Two 1 mm skins meet edge to edge along the leading edge of a drone's tailplane, and they need something behind the seam that sets their height and gives the adhesive an area to hold. From the leading edge and the aircraft's centreline, the room between the skins is 7.6 mm high at 4.4 mm back and grows toward the rear; printed end ribs begin 457.8 mm out on each side, and the ribs between can be cut back to suit. The seam meets rain and 680 Pa of air pressure, and 50 aircraft a year each take one.

An edge 1 mm thick is too narrow to bond by itself, so the joint needs a backing along its whole length. I use a strip of rigid foam, cut by laser from 8 mm sheet, 12 mm wide and 914 mm long. It ends 0.8 mm short of each end rib.

Its front corners touch the skins 4.4 mm behind the leading edge. There the room is 7.6 mm, so each corner is squeezed by 0.2 mm. That makes both skins bear on it and sets them level without a jig. The small space ahead of it takes the adhesive that joins the skins.

The tailplane doesn't taper, so the strip is a plain rectangle with no left or right.

CAD program (build123d, mm):

```python
"""Tail edge strip. x = 0 is the aircraft's centreline; y runs forward, with the tailplane's leading edge at y = -985.
The skins' sections have the seam at z = 0; the strip is drawn upward from there, and sits 4 lower in the tailplane."""

from build123d import *

TIP_X, KINK_X = 1981, 920
ROOT_LEAD, ROOT_TRAIL = 102, -204
TIP_LEAD, TIP_TRAIL = 50, -102
FOIL_ALONG = (0, 0.002, 0.25, 0.62, 1)  # poles of a section, as shares of its chord
WING_FOIL = {1: (0, 0.07, 0.145, 0.075, 0), -1: (0, 0.06, 0.093, 0.033, 0)}  # cambered, 15% thick
TAIL_FOIL = {1: (0, 0.055, 0.095, 0.05, 0), -1: (0, 0.055, 0.095, 0.05, 0)}  # symmetric, 12% thick
FOIL_INWARD = ((0.8, 0.85), (0.8, 0.3), (0.8, 1.5), (0, 1), (0, 0.85))  # how each pole moves aft and in for a wall of 1
SKIN = 1
END_RIB_W = 12
STRIP_T = 8
STRIP_W = 12
STRIP_SQUEEZE = 0.2
TAIL_LEAD, TAIL_TRAIL, TAIL_SEAM_X = -985, -1185, 470
Z = Vector(0, 0, 1)
BOTH = (-1, 1)


def divide(poles, t):
    """The poles of a Bezier curve before and after t."""
    before, after = [], []
    while poles:
        before, after = [*before, poles[0]], [poles[-1], *after]
        poles = [a + (b - a) * t for a, b in zip(poles, poles[1:])]
    return before, after


def point(poles, t):
    return divide(poles, t)[1][0]


def where(poles, way, value, low=0.0, high=1.0):
    """The t at which a curve reaches value along way."""
    rising = point(poles, high).dot(way) > point(poles, low).dot(way)
    for _ in range(30):
        middle = (low + high) / 2
        low, high = (middle, high) if (point(poles, middle).dot(way) < value) == rising else (low, middle)
    return low


def wing_edges(x):
    """Leading and trailing edge at x."""
    share = max(x - KINK_X, 0) / (TIP_X - KINK_X)
    return ROOT_LEAD + (TIP_LEAD - ROOT_LEAD) * share, ROOT_TRAIL + (TIP_TRAIL - ROOT_TRAIL) * share


def foil(x, side, wall=0, edges=None, shape=WING_FOIL, nose=0, tail=0, depth=1, blunt=0):
    """The upper (1) or lower (-1) curve of a section, a wall inside the skin."""
    lead, trail = edges or wing_edges(x)
    chord, drawn, lift = lead - trail, (nose, nose, 0, 0, tail), (0, 0, 0, 0, blunt)
    return [Vector(x, lead - along * chord + out - wall * aft, side * (high * chord * depth + up - wall * inward))
            for along, high, (aft, inward), out, up in zip(FOIL_ALONG, shape[side], FOIL_INWARD, drawn, lift)]


TAIL = dict(edges=(TAIL_LEAD, TAIL_TRAIL), shape=TAIL_FOIL)


def strip_front(upper, lift):
    """The point of an upper skin's inside that the seam strip's corner lies against."""
    return point(upper, where(upper, Z, lift + STRIP_T / 2 - STRIP_SQUEEZE, 0, 0.4))


sections = [foil(side * (TAIL_SEAM_X - END_RIB_W - 1), 1, SKIN, **TAIL) for side in BOTH]
lift = 0

front = [strip_front(poles, lift) for poles in sections]
with BuildPart() as strip:
    with BuildSketch() as outline:
        Polygon(*((p.X, p.Y - STRIP_W) for p in front), *((p.X, p.Y) for p in reversed(front)), align=None)
    extrude(outline.sketch, STRIP_T, dir=Z)

result = strip.part
```
